- Lower plate of the carriage that lifts one rover wheel. It holds the steering reducer. Four a year, outdoors.
- Datum: steering axis x = y = 0, reducer's mounting face z = 0, body toward −y.
- Reducer: pilot Ø64, 8 long, below z = 0; flange Ø85 above. Six M4 threads on Ø76, the first on +x.
- Two posts stand on z = 6 at x = ±31.5, with M5 threads at y = −78 and −138. They end at y = −71.
- Load cell on z = 6: M4 threads at (8, −139) and (−8, −161). A 12 mm screw passes at (0, −150).
- Shroud: four M4 screws from above, radius 51, at −28°, 55°, 125° and 208°.
- One long edge takes an M4 × 8 button screw at y = −70, z = 0: on +x at two wheels, on −x at the other two.
- Room: turning leg at z = −9; tower walls at x = ±48, which reach forward to y = −138, and at y = −173; guides behind y = −151 where |x| > 15.5.
- Peak lift 1,600 N at the steering axis.

The reducer needs a true bore and a flat face in one piece, so the plate is milled from 12 mm 6061 in four set-ups: one for each face, and one for the thread in each long edge. It spans z = −6 to 6, which leaves 3 mm over the turning leg.

A 64.04 mm bore centres the pilot. Above it an 85.6 mm recess lets the flange sink to z = 0, inside a round end of 56 mm radius. Screws for reducer, posts and load cell are countersunk from below, so no head meets the leg.

The sides stop at x = ±47, 1 mm from the tower. A tongue 28 mm wide reaches back between the guides to carry the load cell.

A 42 × 72 mm window saves weight. Where the posts end, two strips 26 mm wide remain: 1,600 × 71 / (2 × 26 × 12² / 6) = 91 MPa, well below yield. The shroud's screws have threads through the plate. Each long edge also has one M4 thread.

CAD program (CadQuery, mm):

```python
"""Carriage plate. Here z = 0 is its underside, 6 mm below the reducer's mounting face."""

import math
import cadquery as cq

SLIP = 0.04
PITCH = {2.5: 0.45, 3: 0.5, 4: 0.7, 5: 0.8, 6: 1.0}
CLEARANCE = {2.5: 2.9, 2.9: 3.3, 3: 3.4, 3.5: 3.9, 4: 4.5, 5: 5.5, 6: 6.6}
SUNK_HEAD = 2.24  # ISO 10642: head over thread diameter


def polar(radius, angle):
    return radius * math.cos(math.radians(angle)), radius * math.sin(math.radians(angle))


def sunk(d):
    """Hole diameter, head diameter and head angle for a countersunk screw."""
    return CLEARANCE[d], SUNK_HEAD * d + 0.1, 90


# the reducer: flange, pilot nose, mounting circle
OUTSIDE = 85
NOSE = 64
MOUNT_CIRCLE = 76

TOWER_HALF = 48
PLATE = 12
SPINDLE_Y = -150
SPINDLE_D = 12
GUIDE_X = 31.5
CARRIAGE_REAR = -149
CARRIAGE_R = 56
SHROUD_R = 50
STEER_Z = 6
CHAIN_END_Y = -70

# Plan
plate = (
    cq.Workplane("XY")
    .polyline([
        (14, SPINDLE_Y - 21),
        (14, CARRIAGE_REAR),
        (TOWER_HALF - 1, CARRIAGE_REAR),
        (TOWER_HALF - 1, 0),
        (-(TOWER_HALF - 1), 0),
        (-(TOWER_HALF - 1), CARRIAGE_REAR),
        (-14, CARRIAGE_REAR),
        (-14, SPINDLE_Y - 21),
    ])
    .close()
    .extrude(PLATE)
    .edges("|Z and (<Y or <X or >X)")
    .fillet(3)
    .edges("|Z")
    .edges(cq.selectors.BoxSelector((-15, CARRIAGE_REAR - 1, -1), (15, CARRIAGE_REAR + 1, PLATE + 1)))
    .fillet(5)
    .union(cq.Workplane("XY").circle(CARRIAGE_R).extrude(PLATE))
    .edges("|Z")
    .edges(cq.selectors.BoxSelector((-50, -35, -1), (50, -25, PLATE + 1)))
    .fillet(20)
)
window = cq.Workplane("XY").center(0, -89).rect(42, 72).extrude(PLATE).edges("|Z").fillet(8)
plate = plate.cut(window)

# Reducer seat, spindle and the shroud's tapped holes
plate = (
    plate.faces(">Z")
    .workplane(origin=(0, 0, 0))
    .cboreHole(NOSE + SLIP, OUTSIDE + 0.6, PLATE - STEER_Z)
    .pushPoints([(0, SPINDLE_Y)])
    .hole(SPINDLE_D + 2)
    .pushPoints([polar(SHROUD_R + 1, a) for a in (-28, 55, 125, 208)])
    .hole(4)
)

# Countersunk screws from below, where the workplane's y axis points to the rear
plate = (
    plate.faces("<Z")
    .workplane(origin=(0, 0, 0))
    .pushPoints([(x, y) for x in (-GUIDE_X, GUIDE_X) for y in (138, 78)])
    .cskHole(*sunk(5))
    .pushPoints([(s * 8, -SPINDLE_Y - s * 11) for s in (-1, 1)])
    .cskHole(*sunk(4))
    .pushPoints([polar(MOUNT_CIRCLE / 2, 60 * k) for k in range(6)])
    .cskHole(*sunk(4))
)

# Blind: the thread runs 1 past the screw's tip, the tap drill three pitches further.
thread = 8 + 1
tapped = (4 - PITCH[4], 4, thread, thread + 3 * PITCH[4])
plate = (
    plate.copyWorkplane(cq.Workplane("YZ", origin=(TOWER_HALF - 1, 0, 0)))
    .pushPoints([(CHAIN_END_Y, PLATE / 2)])
    .cboreHole(*tapped)
    .copyWorkplane(cq.Workplane("ZY", origin=(-(TOWER_HALF - 1), 0, 0)))
    .pushPoints([(PLATE / 2, CHAIN_END_Y)])
    .cboreHole(*tapped)
)

result = plate
```
